An omniwheel's rollers turn on loose pins that lie half sunk in the wheel's carrier. Your part covers one row of three and keeps the pins in.

Measure from the carrier's face, which is also the plane of the pins. The carrier is 38 mm across. Its rollers sit 120 degrees apart, with axes tangent at 13.25 mm radius; each is 13.5 mm thick in the middle and 20.2 mm long, and rolls on a 40 mm circle. The pins are 2 x 23.8 mm, in half seats of 2.1 x 24.2 mm. Midway between the rollers the carrier has 2.2 mm holes, 2.3 mm deep, at 9.5 mm radius, and 1.7 mm pilots at 15.5 mm that open into another roller's space 8.8 mm down.

A 9 mm hexagonal hub, with a flat toward each roller, passes through without driving this part. A fixed thrust face, 13 mm across, stands at 6.65 mm; the wheel can slide 0.45 mm away from it along the hub. The wheel carries 7 N. We use six a year.

What holds a pin down here is the other half of its seat, so the cap repeats the carrier's 2.1 x 24.2 mm seats and 20.6 mm pockets. The pockets run right through, because the rollers' bellies stand 0.25 mm proud of the cap's end.

It is 6.5 mm thick, which leaves 0.15 mm to the thrust face. Sintering can add about 0.2 mm and close that gap; the wheel then moves over on the hub, where it has 0.45 mm. The hexagonal opening is 9.4 mm across flats and clears the 9 mm hub as sintered, with no second operation.

Three pegs, 2 x 2 mm, locate the cap in the 2.2 mm holes and share side loads with the screws. Those are 2.2 x 9.5 mm tapping screws. Their heads sit in 4.5 mm counterbores on 2.5 mm of material, so 7 mm goes into the carrier and the tips stay short of the roller behind. The outer edge is rounded at 6 mm.

PA12 from the powder bed suits the shape: pegs, half seats and pockets come out in one build, without tooling.

CAD program (build123d, mm):

```python
"""Carrier cap. Shuts a row's three pins in their seats. z = 0 lies on the carrier, which its pegs enter."""

import math
from build123d import *

WHEEL_D = 40
LEAD_IN = 0.3
WHEEL_W = 29
CARRIER_D, CARRIER_EDGE_R = 38, 6
ROLLERS_A_ROW = 3
ROLLER_D = 13.5
ROLLER_AT = (WHEEL_D - ROLLER_D) / 2
ROW_AT = 8
POCKET_L, POCKET_GAP = 20.6, 0.5
PIN_SEAT_D, PIN_SEAT_L, PIN_SEAT_CHAMFER = 2.1, 24.2, 0.3  # blind at both ends, half in the carrier and half in its cap
CAP_HEX = 9.4
CAP_T = WHEEL_W / 2 - ROW_AT
PEG_AT = 9.5
PEG_D = 2
PEG_L = 2
LUG_SCREW_AT = 15.5
LUG_CLEAR = 2.4
LUG_COUNTERBORE = 4.5
LUG_GRIP = 2.5
BASE = (Align.CENTER, Align.CENTER, Align.MIN)
HANGING = (Align.CENTER, Align.CENTER, Align.MAX)


def polar(radius, angle):
    return radius * math.cos(math.radians(angle)), radius * math.sin(math.radians(angle))


def circles(part, diameter):
    """The round edges of that diameter."""
    return part.edges().filter_by(GeomType.CIRCLE).filter_by(lambda e: abs(2 * e.radius - diameter) < 1e-4)


ROLLER_ANGLES = [90 + 360 / ROLLERS_A_ROW * k for k in range(ROLLERS_A_ROW)]
LUG_ANGLES = [angle + 180 / ROLLERS_A_ROW for angle in ROLLER_ANGLES]
PEGS = [polar(PEG_AT, angle) for angle in LUG_ANGLES]
LUG_SCREWS = [polar(LUG_SCREW_AT, angle) for angle in LUG_ANGLES]


def barrel_radius(along):
    """A roller's radius at a distance from its middle: its outline lies on the wheel's circle."""
    return math.sqrt((WHEEL_D / 2) ** 2 - along**2) - ROLLER_AT


def pockets():
    """The room for a row of rollers, seen along the axle."""
    half = POCKET_L / 2
    corner, belly = (ROLLER_AT - barrel_radius(along) - POCKET_GAP for along in (half, 0))
    with BuildSketch() as pocket:
        with BuildLine():
            Polyline((corner, half), (WHEEL_D / 2, half), (WHEEL_D / 2, -half), (corner, -half))
            ThreePointArc((corner, -half), (belly, 0), (corner, half))
        make_face()
    with BuildSketch() as row:
        with PolarLocations(0, ROLLERS_A_ROW, start_angle=ROLLER_ANGLES[0]):
            add(pocket.sketch)
    return row.sketch


def pin_seat():
    with BuildPart() as seat:
        Cylinder(PIN_SEAT_D / 2, PIN_SEAT_L)
        chamfer(circles(seat, PIN_SEAT_D), PIN_SEAT_CHAMFER)
    return seat.part


def roller_seat(row, angle):
    return Rot(0, 0, angle) * Pos(ROLLER_AT, 0, row) * Rot(90, 0, 0)


row_pockets, seat = pockets(), pin_seat()
with BuildPart() as cap:
    Cylinder(CARRIER_D / 2, CAP_T, align=BASE)
    fillet(circles(cap, CARRIER_D).sort_by(Axis.Z)[-1], CARRIER_EDGE_R)
    with BuildSketch():
        RegularPolygon(CAP_HEX / 2, 6, major_radius=False)
    extrude(amount=CAP_T, mode=Mode.SUBTRACT)
    chamfer(cap.edges().filter_by(GeomType.LINE).group_by(Axis.Z)[-1], LEAD_IN)
    extrude(row_pockets, amount=CAP_T, dir=(0, 0, 1), mode=Mode.SUBTRACT)
    with Locations(*[roller_seat(0, angle) for angle in ROLLER_ANGLES]):
        add(seat, mode=Mode.SUBTRACT)
    with Locations(*[(x, y, CAP_T) for x, y in LUG_SCREWS]):
        CounterBoreHole(LUG_CLEAR / 2, LUG_COUNTERBORE / 2, CAP_T - LUG_GRIP)
    with Locations(*PEGS):
        Cylinder(PEG_D / 2, PEG_L, align=HANGING)

result = cap.part
```
